A rear bumper bar of 30 mm square aluminium tube, with a 1.5 mm wall, has to stand 54 mm behind the chassis's 3 mm end plate. Four of these pieces hold it there, all on the bar's centre line. Each is fixed for good to the bar's front face. At the plate, an M6x16 screw comes from inside the chassis through a 6.6 mm hole, so that a bent bumper can be taken off.

If the robot backs into a wall, its tyres can push with about 900 N, and one piece may have to take all of it, end on. It lives in rain and road dirt. Four a robot makes 400 a year.

Sawn 16 mm round bar does this job: one cut to 54 mm and one thread. It is 6063, which welds to the aluminium bar and is coated with it.

Strength doesn't set the diameter. 900 N on the section round the thread, 173 mm², is about 5 MPa. What matters is room: 16 mm leaves 5 mm of wall round an M6 thread, and 7 mm of the bar's face on each side for the weld. It also gives the thin end plate a broad seat round the screw's hole.

The thread is in the plate's end, 15 deep. The M6x16 screw passes 3 mm of plate and holds in 13 mm of aluminium, over twice its diameter.

CAD program (CadQuery, mm):

```python
"""Rear strut."""

import cadquery as cq

PITCH = {3: 0.5, 4: 0.7, 5: 0.8, 6: 1.0, 8: 1.25}
TUB_Y = 420
TUB_T = 3
TRAY_REAR = 477
STRUT_D = 16


def tap(part, size, depth):
    """Blind threads, drilled three pitches deeper."""
    return (
        part.faces(">Z").workplane().hole(size, depth)
        .faces(">Z").workplane().hole(size - PITCH[size], depth + 3 * PITCH[size])
    )


REAR_STRUT_L = TRAY_REAR - TUB_Y - TUB_T
length = REAR_STRUT_L

part = cq.Workplane("XY").circle(STRUT_D / 2).extrude(length)
part = tap(part, 6, 15)

result = part
```
